Each end of a servo rotor needs a piece that closes the row of magnets and gives the balancer material to drill away, up to 4.5 g mm at 5,000 rpm. About the shaft's axis, it grips a steel seat 20.025 mm in diameter (at the front end the first 1.5 mm of the seat is relieved), lies within 3 mm of length against magnets 37 mm across, over which a banding cord runs on by 1 mm, and at the rear has to pass over a 4 mm wide key that stands 11.5 mm from the axis. The rotor runs at up to about 130 °C, and 24,000 pieces are needed a year.

The magnets lie right against this ring. Steel would short-circuit part of their field, so I turn it from 6061 aluminium bar.

The bore is 19.98 mm, 0.045 mm under the seat. Heated to 150 °C it opens by about 0.06 mm and slides on. At 130 °C it outgrows the steel by some 0.026 mm, so it still grips.

The outside is 37 mm, level with the magnets, which lets the cord run on without a step. Edges have 0.3 mm chamfers. A broached keyway, 4.06 mm wide and reaching 11.8 mm from the axis, clears the key.

The ring is 3 mm thick. Five holes, 4 mm across and 2 mm deep, side by side at 15 mm radius, remove about 4.6 g mm, which covers the need.

CAD program (CadQuery, mm):

```python
"""Balance ring. Its keyway lets the rear ring pass over the key."""

import cadquery as cq

GRIP, RING_GRIP = 0.025, 0.045  # of the rotor's core, which is keyed too, and of the balance rings, which go on at 150 C
CORE_BORE = 20
CORE_D = 31
MAGNET_T = 3
MAGNET_D = CORE_D + 2 * MAGNET_T
BALANCE_T, BALANCE_BORE = 3, CORE_BORE + GRIP - RING_GRIP
KEY = 4
KEY_NOTCH = 1.8
KEY_PLAY = 0.06


def make_ring(inner, outer, length):
    return cq.Workplane("XY").circle(outer / 2).circle(inner / 2).extrude(length)


keyway = cq.Workplane("XY").box(
    CORE_BORE / 2 + KEY_NOTCH, KEY + KEY_PLAY, BALANCE_T, centered=(False, True, False)
)
ring = make_ring(BALANCE_BORE, MAGNET_D, BALANCE_T).edges("%CIRCLE").chamfer(0.3).cut(keyway)

result = ring
```
